- Holds an ultrasonic sensor that looks straight down from the curved underside of a robot's cover, to find obstacles below.
- Datum: rail centreline (y 0) and the cover's lowest plane as formed, before the lift opening is cut (z 0).
- Sensor centre: y −159. The cover's surface there passes through y −123, z 0; y −163, z 28; and y −201, z 55.
- Sensor: body 43 × 20 × 4 mm, its corners rounded to 3 mm radius, with two barrels 16 mm in diameter and 12 mm long, 24 mm apart along the rail. Their spacing varies slightly.
- The lead enters the cover through a 12 mm hole above.
- A lift opening begins at y −125; keep clear of it.
- Hang no more than 5 mm below z 0.
- Light drips and dust. 120 a year.

The surface is curved and slopes at about 35°, while the sensor must point straight down. The pod is therefore a small upright box whose top is cut to the cover's own shape, so it beds all round for bonding. With that one curved face and only 120 a year, PA12 powder printing suits it and needs no tool.

The box is 48 × 30 mm. Its near side is at y −144, 19 mm from the lift opening, and its floor hangs 3 mm below z 0.

That floor is 13 mm thick. The 12 mm barrels sit in it with their faces 1 mm inside, protected from knocks. One barrel fits a 16.2 mm hole and locates the sensor. The other stands in a slot 0.6 mm longer, which takes up the variation in spacing.

Above the floor, a 44 × 22 mm pocket clears the sensor's body and leads up to the cable hole.

The part in CadQuery (millimetres):

```python
"""Sonar pod. The origin is the middle of its underside, at y -159 and z -3 from the brief's datum, with z up.
The tub is the robot's cover; its depths are measured down from its rim, 340 mm above the brief's z 0."""

import cadquery as cq

TUB_HULL = [  # depth, half width
    (85, 292), (107, 263), (130, 259), (170, 259), (210, 260), (238, 257),
    (258, 237), (285, 201), (312, 163), (340, 123), (362, 91)]
SONAR_D = 16
SONAR_EYE = 12
SONAR_BARREL = 12
SONAR_HOLE, SONAR_SLOT = SONAR_D + 0.2, SONAR_D + 0.8  # silicone fills the gaps
POD_SONAR_Y, POD_SONAR_DROP = -159, 343


def block(length, width, z0, z1, corner):
    return (
        cq.Workplane("XY", origin=(0, 0, z0))
        .rect(length, width)
        .extrude(z1 - z0)
        .edges("|Z")
        .fillet(corner)
    )


def tub_side():
    """The tub beside the pod, where its flank runs straight along x."""
    flank = [(-POD_SONAR_Y - s, POD_SONAR_DROP - d) for d, s in TUB_HULL]
    return (
        cq.Workplane("YZ")
        .spline(flank)
        .lineTo(flank[-1][0], flank[0][1])
        .close()
        .extrude(30, both=True)
    )


def sonar_eyes(depth):
    """One eye locates a sonar, and the other stands in a slot."""
    hole = cq.Workplane("XY").center(-SONAR_EYE, 0).circle(SONAR_HOLE / 2).extrude(depth)
    slot = cq.Workplane("XY").center(SONAR_EYE, 0).slot2D(SONAR_SLOT, SONAR_HOLE).extrude(depth)
    return hole.union(slot)


pod = (
    block(48, 30, 0, 50, corner=6)
    .faces("<Z")
    .edges()
    .fillet(2)
    .cut(block(44, 22, SONAR_BARREL + 1, 50, corner=3))
    .cut(sonar_eyes(20))
    .cut(tub_side())
)

result = pod
```
